The push rod of a wheelchair's lift actuator ends in an eye on the chair's hip shaft. Design that eye. Datum: the shaft's axis.

- Shaft: 16 mm, in two flanged bushes, 18 mm outside, 12 mm long with their 1 mm flange, 24 mm across the flange.
- Room along the shaft: 34.4 mm, flanges included.
- Rod: a square aluminium tube, 32 mm outside and 28 mm inside, raw walls. Its end is 17 mm below the axis.
- A neighbouring bracket arches over the eye with a radius of 27.5 mm, and the eye turns 43 degrees under it.
- Load: 1,500 N along the rod, 2,100 N peak, push or pull.
- Outdoor air, no lubrication.
- 600 a year.

Push and pull take different ways here. In push, the head's shoulders sit on the tube's end. In pull, a 5 mm dowel crosses the tube and a 25 mm long spigot: 2,100 N in double shear is 53 MPa in the dowel and 105 MPa on the tube's 2 mm walls.

The spigot is 27.4 mm square, 0.6 mm under the raw tube. Its dowel hole is reamed 0.03 mm under size, so the pin stays put.

The block is 32 mm thick, which with two flanges leaves 0.4 mm of play on the shaft. Seen from the side it is 42 x 34 mm, with 8 mm of metal above and below the 18 mm bore. The upper corners are rounded by 8 mm and the lower by 2 mm, so nothing reaches beyond 26.2 mm from the axis and the head turns freely under the arch. 6061 is ample, and milling gives all faces and the bore.

The model, in CadQuery:

```python
"""Rod head."""

import cadquery as cq

RAM_BUSH = (16, 18, 12, 24, 1)
DOWEL_GRIP = 0.03  # a hole that holds an m6 dowel is cut by an undersize reamer
TUBE_PLAY = 0.6  # across the raw faces of an extrusion, EN 755
LEAD_IN = 0.5
ROD = 32
RAM_WALL = 2
ROD_SPIGOT = ROD - 2 * RAM_WALL - TUBE_PLAY
HEAD_W, HEAD_H, HEAD_SPIGOT = 42, 34, 25

head = (
    cq.Workplane("XY")
    .box(HEAD_W, ROD, HEAD_H)
    .faces("<Y")
    .workplane(origin=(0, 0, 0))
    .hole(RAM_BUSH[1])
    .edges("%CIRCLE")
    .chamfer(LEAD_IN)
    .edges("|Y")
    .edges(">Z")
    .fillet(8)
    .edges("|Y")
    .edges("<Z")
    .fillet(2)
)

spigot = (
    cq.Workplane("XY", origin=(0, 0, -HEAD_H / 2))
    .rect(ROD_SPIGOT, ROD_SPIGOT)
    .extrude(-HEAD_SPIGOT)
    .edges("|Z")
    .fillet(2)
)

dowel_hole = (
    cq.Workplane("YZ", origin=(0, 0, -(HEAD_H + HEAD_SPIGOT) / 2))
    .circle((5 - DOWEL_GRIP) / 2)
    .extrude(ROD_SPIGOT, both=True)
)

result = head.union(spigot).cut(dowel_hole)
```
